People at the bench must see the racks of a liquid handler but keep their hands out of the path of its moving arm, and this front guard, 200 a year, closes the gap between two side wings. The wings are 8 mm thick with their centre planes 1,021.5 mm apart, and each front edge has two M3 threads 75 mm apart and ends 14 mm beyond them above and below. The arm's nose sweeps past 25 mm behind those edges, from 2.5 mm below the lower threads to 17.5 mm above the upper ones. The probe's tower, which the arm carries, comes to within 30 mm of the edges, hangs 119 mm below their lower ends and rises over 240 mm above their upper ones; the guard hangs on the wings alone and meets solvent splashes and light touches.

Clear polycarbonate suits a guard that may be knocked, since it doesn't shatter as acrylic can. Solvents such as acetone craze it, so splashes must be wiped off and a crazed pane replaced. The pane is a plain rectangle routed from 8 mm sheet, 1,029.5 × 103 mm, flush with the outsides of both wings and as high as their front edges. Its top ends 3.5 mm below the top of the passing nose, a small shortfall that comes from the wings' height.

Four 3.4 mm holes lie 4 mm from the ends, over the middle of the wings' edges. So close to the edge, the screws need a strip under their heads to spread the clamping. The strips are asked of their own designer: one of aluminium at each end, centred on the holes, 10 mm wide, 4 mm thick and as high as the pane, countersunk for M3 screws 25 mm long. These reach 13 mm into the wings.

Thickness matters because the span is free. A push of 10 N at the middle bows 8 mm sheet by about 21 mm; 5 mm sheet would bow four times as far. The pane therefore wards off a hand but doesn't stop a firm push. It weighs about 1 kg.

The pane keeps hands only from the arm's nose. The tower hangs 119 mm below it and rises over 240 mm above it. A hand put in over the pane can be struck, and one put in under it to reach a rack can be struck or pricked by the probe. The racks must stay within reach, so the pane can't close the gap below, and it carries a warning label in the middle of its front, to stop the arm before reaching in. The label is a self-adhesive polyester film, 100 × 40 mm, printed on its back so that splashes and wiping don't take the words off. It is stuck on before the pane is fitted, so a replacement pane brings its own.

The label only warns: a hand put in while the arm runs can still be struck or pricked. Whether that will do, or a light curtain must stop the arm, is for the lead engineer to decide.

The model, in OpenSCAD:

```openscad
// Shield pane, where it stands in the machine: x = 0 is the machine's middle, z = 0 the bench, and +y points to the back. Its rear face lies on the wings' front edges.

$fn = 96;
eps = 0.01;

CLEAR_3 = 3.4;  // clearance hole for M3
HALF_W = 444.5;
ARM_SET = 45;
ARM_Y = [-321, 217];
NOSE_T = 7;
CAP_T = 3.5;
NOSE_Y = ARM_Y[0] - NOSE_T - 4.5 - CAP_T;
FINGER_GAP = 25;  // between the arm's nose and the pane
SHIELD_Y = NOSE_Y - FINGER_GAP;
SHIELD_Z = [416, 519];
SHIELD_RIGHT = 532;
PANE_T = 8;
WING_T = 8;
SHIELD_LEFT = -HALF_W - ARM_SET - WING_T;  // outside of the left wing, which stands ARM_SET out from the machine's side
CORNER_X = [SHIELD_LEFT + WING_T / 2, SHIELD_RIGHT - WING_T / 2];
CORNER_SCREWS_Z = [430, 505];

module pane() {
    difference() {
        // the warning label is stuck on the middle of its front
        translate([SHIELD_LEFT, SHIELD_Y - PANE_T, SHIELD_Z[0]])
            cube([SHIELD_RIGHT - SHIELD_LEFT, PANE_T, SHIELD_Z[1] - SHIELD_Z[0]]);

        for (x = CORNER_X, z = CORNER_SCREWS_Z)
            translate([x, SHIELD_Y + eps, z])
                rotate([90, 0, 0])
                    cylinder(d = CLEAR_3, h = PANE_T + 2 * eps);
    }
}

pane();
```
